Crossbars keep the sloping legs of a drone's landing gear from spreading. This part links a level bar to a collar on the leg.

- Datum: the axis of an M8 pivot bolt. The bar runs away from it at right angles.
- The collar's ear is 16 mm thick with a 9 mm hole. It ends 10 mm past the hole in a tip 10 mm high, and is tilted 12.8° to the bar.
- The leg's axis is 41 mm behind the pivot; the collar is 46 mm across.
- The bar is a 28 mm tube that starts 14 mm from the pivot and has a 5.5 mm cross hole at 26 mm, parallel to the pivot.
- Touchdown at 2 g pulls up to 0.42 kN along the bar.
- The bar must come off with hand tools. Mud and rain; 240 a year.

The load is small, so access and fit shape this part. It is turned from 48 mm 6061-T6 bar, then slotted and cross-drilled.

One end is bored 28.2 mm and 22 mm deep for the tube. The other has a 16.1 mm slot for the ear, cut 12 mm past the pivot. Tilted 12.8°, the ear's corner reaches 10.9 mm, so it clears the floor by about 1 mm. A 2 mm web remains between slot and bore.

Behind the pivot the body stops at 10 mm, which keeps it off the sloping collar.

Both screws go in from the same side. Their heads sit in counterbores 18.5 mm from the axis and their threads are cut in the far cheek, so there are no loose nuts to hold or lose in mud.

CAD program (FreeCAD, mm):

```python
"""Bar end."""

import FreeCAD as App
import Part
from FreeCAD import Vector

CLEAR = {3: 3.4, 4: 4.5, 5: 5.5, 6: 6.6, 8: 9}
COUNTERBORE = {4: 9, 5: 10, 6: 11, 8: 14}
BAR_D = 28
COLLAR_EAR_T = 16
BAR_EYE = 10
END_D, END_LENGTH, END_FORK, END_FLOOR, END_PIN, END_SEAT = 48, 36, 12, 14, 26, 18.5
LEFT = Vector(0, 1, 0)
RIGHT = Vector(0, -1, 0)


def bore(d, depth, point, way):
    """A round hole, as the cylinder to cut away."""
    return Part.makeCylinder(d / 2, depth, Vector(*point), way)


def block(x, y, z):
    return Part.makeBox(x[1] - x[0], y[1] - y[0], z[1] - z[0], Vector(x[0], y[0], z[0]))


def both(half):
    return -half, half


def turned(profile):
    """A solid of revolution about z from (diameter, z) corners."""
    points = [Vector(d / 2, 0, z) for d, z in profile]
    section = Part.Face(Part.makePolygon(points + points[:1]))
    return section.revolve(Vector(0, 0, 0), Vector(0, 0, 1), 360)


END_OUTSIDE = [(END_D - 4, -BAR_EYE), (END_D, 2 - BAR_EYE), (END_D, END_LENGTH - 3), (END_D - 6, END_LENGTH)]
END_INSIDE = [(BAR_D + 2.2, END_LENGTH), (BAR_D + 0.2, END_LENGTH - 1), (BAR_D + 0.2, END_FLOOR)]
END_SLOT = COLLAR_EAR_T + 0.1

piece = turned([(0, -BAR_EYE), *END_OUTSIDE, *END_INSIDE, (0, END_FLOOR)])
piece = piece.cut(block(both(END_D), both(END_SLOT / 2), (-BAR_EYE, END_FORK)))
for size, z in ((8, 0), (5, END_PIN)):
    piece = piece.cut(bore(COUNTERBORE[size], END_D, (0, END_SEAT, z), LEFT))
    piece = piece.cut(bore(CLEAR[size], END_D, (0, 0, z), LEFT))
    piece = piece.cut(bore(size, END_D, (0, 0, z), RIGHT))

result = piece.removeSplitter()
Part.show(result)
```
